Front bumper shell for an indoor cleaning robot. Measure forward from the joint with the side skirts, and up from the floor.

On each side a steel bracket offers an upright face 220 mm from the centre line, with M5 threads 25 mm forward, 106 and 163 mm up. A steel bar behind the shell takes any hard push, up to 588 N; its front edge is 155 mm forward at the centre, from 65 to 78 mm up. A rubber contact edge 18 mm high is bonded on outside, centred 66 mm up. It ends 35 mm forward on each side, in a cap held by one 2.9 mm thread-forming screw, 17.5 mm forward and 68 mm up. On the centre line, 141 mm up, a waste port with an M20 shank faces the dock. It comes with a 150 x 55 mm plate, held by two 3.5 mm screws 66 mm to each side. The plate has rounded ends, and a notch about 40 mm wide from its upper edge down to a 28 mm ring round the port.

The body starts 209 mm up. Stay above 50 mm, and within 180 mm forward. It will be scuffed daily. Plan on 1,500 a year.

A hard push belongs in the steel bar, so the shell only has to reach it without breaking. I mould it in 3 mm ABS, coloured through so that scuffs don't show a second colour. It passes the bar at about 2 mm, gives by that much and then rests on it. The shell is about 150 mm high and 505 mm wide, with a bowed front and a facet at each corner.

The tool draws forward, but the fixing screws come from the sides. So each one sits in a 16 mm well, formed by a slide. The well's floor is 2.5 mm thick and lies flat on the bracket, with the screw's head sunk out of reach of door frames.

The waste port sits in a recess of 153 x 58 mm, about 16 mm deep, which keeps the port behind the face of the shell. Two short bosses behind its floor take the plate's screws. A tapered lug arches over the port.

The model, in CadQuery:

```python
"""Bumper. Forward is -x and the right side is +y; the joint with the skirts lies at x = -203, and the floor at z = 0."""

import math
import cadquery as cq

AHEAD = (-1, 0, 0)
SIDES = (-1, 1)
PANEL = 3
CLEAR = {3: 3.4, 4: 4.5, 5: 5.5, 6: 6.6, 8: 9}
PILOT = {2.9: 2.2, 3.5: 2.7, 4.2: 3.2}  # for thread-forming screws
SILL_Z, KNEE_Z, LIP_Z = 10, 183, 227  # the base: bumper and skirts
SILL = [(-369, 0), (-362, 74), (-335, 157), (-306, 207), (-268, 236), (-200, 256), (-90, 271), (30, 274), (135, 267), (199, 249), (252, 216), (293, 152), (310, 82), (314, 0)]
KNEE = [(-354, 0), (-347, 72), (-323, 153), (-297, 202), (-262, 231), (-198, 251), (-90, 266), (30, 269), (135, 262), (197, 244), (248, 212), (289, 150), (306, 80), (310, 0)]
PORT_Z, PORT_SIZE, PORT_X, PORT_THREAD = 141, (153, 58, 28), -342, 20
POCKET_LIP = 2
SEAM_X, BASE_TOP, BUMPER_LOW = -203, 205, 56
FACET_AT, FACET_RS = (-63, -125.5), (405, 400, 375)  # the bumper's right facet is turned about this x, y: its radii at the floor, the knee and the lip
WELL_X, WELL_ZS, WELL_Y, WELL_D, WELL_WALL = -228, (163, 106), 220, 16, 2.5  # its screw wells
LUG, LUG_ZS, LUG_R = 17, (155, 144), 14.5  # over the port: half width, lower end at the face and at the floor, and the radius of its arch
EDGE_Z, EDGE_END = 66, -238  # safety edge


def oblong(width, height, radius, grow=0):
    """A rectangle with round corners, grown all round."""
    return cq.Sketch().rect(width + 2 * grow, height + 2 * grow).vertices().fillet(radius + grow)


def seat(point, way):
    """A place whose z points along way: out of the work, for a screw."""
    return cq.Plane(point, normal=way)


def rod(d, start, end, at, d_end=None):
    """A cylinder, or a cone, along the z of a place."""
    base = at.toWorldCoords((0, 0, start))
    if d_end is None:
        return cq.Workplane(obj=cq.Solid.makeCylinder(d / 2, end - start, base, at.zDir))
    return cq.Workplane(obj=cq.Solid.makeCone(d / 2, d_end / 2, end - start, base, at.zDir))


def between(low, high, z):
    """The row (z, half outline) on the straight lines through two others."""
    part = (z - low[0]) / (high[0] - low[0])
    return z, [(a + (c - a) * part, b + (d - b) * part) for (a, b), (c, d) in zip(low[1], high[1])]


def hull(rows, inset=0):
    """A smooth-sided solid through rows (z, half outline). With inset: what lies that deep inside it."""
    rings, knots = [[cq.Vector(x, y, z) for x, y in half] for z, half in rows], [0.0]
    for a, b in zip(rings[0], rings[0][1:]):
        knots.append(knots[-1] + math.sqrt((b - a).Length))

    def spline(ring):
        tangents = [cq.Vector(0, ring[1].y / knots[1], 0), cq.Vector(0, -ring[-2].y / (knots[-1] - knots[-2]), 0)]
        return cq.Edge.makeSpline(ring, tangents, parameters=knots, scale=False)

    wires = []
    for k, ring in enumerate(rings):
        curve, points = spline(ring), []
        for i, point in enumerate(ring):
            along = curve.tangentAt(knots[i], mode="parameter")
            normals = [(rings[j][i] - rings[j - 1][i]).cross(along).normalized() for j in (k, k + 1) if 0 < j < len(rings)]
            if len(normals) == 2:
                a, b = normals
                points.append(point - (a + b) * (inset / (1 + a.dot(b))))
            else:
                level = cq.Vector(normals[0].x, normals[0].y, 0)
                points.append(point - level * (inset / level.dot(level)))
        half = spline(points)
        wires.append(cq.Wire.assembleEdges([half, half.mirror("XZ")]))
    return cq.Workplane(obj=cq.Solid.makeLoft(wires, True))


def prow(inset=0):
    """The bumper's skin: a bowed front, and at each corner a facet with a chamfered top."""
    facet = (
        cq.Workplane("XZ")
        .polyline([(0, 0), (FACET_RS[0] - inset, 0), (FACET_RS[1] - inset, KNEE_Z - 0.3 * inset), (FACET_RS[2] - 1.15 * inset, LIP_Z), (0, LIP_Z)])
        .close()
        .revolve(360, (0, 0, 0), (0, 1, 0))
    )
    form = hull([(SILL_Z, SILL), (KNEE_Z, KNEE), between((SILL_Z, SILL), (KNEE_Z, KNEE), LIP_Z - 8)], inset)
    for side in SIDES:
        form = form.intersect(facet.translate((FACET_AT[0], side * FACET_AT[1], 0)))
    return form


def edge_cap(side):
    """The place of a safety edge's cap screw, square to the facet."""
    x, z = (EDGE_END + SEAM_X) / 2, EDGE_Z + 2
    slope = (FACET_RS[0] - FACET_RS[1]) / KNEE_Z
    radius = FACET_RS[0] - slope * z
    dx = x - FACET_AT[0]
    dy = math.sqrt(radius**2 - dx**2)
    return seat((x, side * (FACET_AT[1] + dy), z), (dx, side * dy, slope * radius))


WELLS = [seat((WELL_X, side * (WELL_Y + WELL_WALL), z), (0, side, 0)) for side in SIDES for z in WELL_ZS]
EDGE_CAPS = [edge_cap(side) for side in SIDES]
PORT_SCREWS = [seat((PORT_X, side * 66, PORT_Z), AHEAD) for side in SIDES]


def hole_depth(d, wall):
    return wall + 1 + d / 4


SHORT_BOSS = 7.5


def port_lug(inset=0):
    """It hangs into the port's recess, tapers toward the face and arches over the port."""
    face = PORT_X - 14
    x0, x1, z0, z1 = -380 + inset, PORT_X + 8 - inset, 100, 190 - inset
    lug = cq.Workplane(origin=(x0, -50, z0)).box(x1 - x0, 100, z1 - z0, centered=False)
    planes = [((face, 0, LUG_ZS[0]), (LUG_ZS[1] - LUG_ZS[0], 0, face - PORT_X))]
    planes += [((PORT_X, side * (LUG + 1), PORT_Z), (-0.15, side, -0.08)) for side in SIDES]
    for point, normal in planes:
        lug = lug.cut(cq.Workplane(seat(point, normal)).workplane(offset=-inset).rect(600, 600).extrude(300))
    return lug.cut(rod(2 * (LUG_R + inset), -10, 40, seat((PORT_X, 0, PORT_Z), AHEAD), 2 * (LUG_R + inset) + 2))


def boss_front(z, inset=WELL_WALL):
    """The wells' bosses have one flat front, along which the slide behind them draws down."""
    return WELL_X - WELL_D / 2 - inset - 0.01 * (z - WELL_ZS[1] + 10)


def beside(points, side):
    """An outline (x, z), drawn out sideways from the wells' floor."""
    return cq.Workplane("XZ", origin=(0, side * WELL_Y, 0)).polyline(points).close().extrude(-side * (270 - WELL_Y))


def screw_well(at, inset):
    if not inset:
        return rod(WELL_D, 0, 40, at, WELL_D + 2)
    x, y, z = at.origin.toTuple()
    r = WELL_D / 2 + 0.4 + inset
    ends = [(boss_front(z + rise, inset), z + rise) for rise in (r + 0.3, -r - 0.3)]
    boss = beside([*ends, (x + r, z - r), (x + r, z + r)], math.copysign(1, y))
    return boss.edges("|Y and >X").fillet(r - 0.3)


def on_port_rim(edge):
    """Whether an edge belongs to the mouth of the port's recess, clear of the lug."""
    at = edge.positionAt(0.5) - cq.Vector(PORT_X, 0, PORT_Z)
    if at.x >= -2 or abs(at.z) >= 40 or abs(edge.tangentAt(0.5).x) > 0.5:
        return False
    return LUG + 5 < abs(at.y) < 90 or at.z < -LUG_R - 10


def bumper_form(inset=0):
    depth, grow = PORT_X + inset + 364, 3.8 + inset
    mouth = oblong(*PORT_SIZE, grow)
    floor = oblong(*PORT_SIZE, grow - depth * math.tan(math.radians(10)))
    recess = (
        cq.Workplane("YZ", origin=(-364, 0, PORT_Z))
        .placeSketch(mouth, floor.moved(cq.Location(cq.Vector(0, 0, depth))))
        .loft(ruled=True)
        .faces(">X")
        .edges()
        .fillet(PANEL / 2 + inset)
    )
    form = prow(inset).cut(recess.cut(port_lug(inset)))
    form = form.edges().filter(on_port_rim).fillet(POCKET_LIP - inset / 6)
    for at in WELLS:
        form = form.cut(screw_well(at, inset * WELL_WALL / PANEL))
    return form


BUMPER_HOLES = [(EDGE_CAPS, PILOT[2.9]), (WELLS, CLEAR[5])]

lean = (400 + SEAM_X - 1) * math.tan(math.radians(0.6))
bumper = (
    cq.Workplane("XZ")
    .polyline([(SEAM_X - 1, BUMPER_LOW - 1), (SEAM_X - 1, BASE_TOP + 1), (-400, BASE_TOP + 1 - lean), (-400, BUMPER_LOW - 1 + lean)])
    .close()
    .extrude(300, both=True)
    .intersect(bumper_form())
    .cut(bumper_form(PANEL))
)

# Behind a flat wall, for 3.5 thread-forming screws
for at in PORT_SCREWS:
    bumper = bumper.union(rod(6.8, -SHORT_BOSS, -1, at, 7.2))

rib = [(boss_front(z) + thick, z) for z, thick in ((WELL_ZS[1] + 9, 0), (WELL_ZS[1] + 9, 1.8), (WELL_ZS[0] - 9, 1.8), (WELL_ZS[0] - 9, 0))]
rib_skin = prow(PANEL / 2)
for side in SIDES:
    bumper = bumper.union(beside(rib, side).intersect(rib_skin))

bumper = bumper.cut(rod(PORT_THREAD + 0.5, -PANEL - 1, 1, seat((PORT_X, 0, PORT_Z), AHEAD)))
for at in PORT_SCREWS:
    bumper = bumper.cut(rod(PILOT[3.5], -SHORT_BOSS - 1, 1, at))
for places, d in BUMPER_HOLES:
    for at in places:
        bumper = bumper.cut(rod(d, -hole_depth(d, PANEL), 20, at))

result = bumper
```
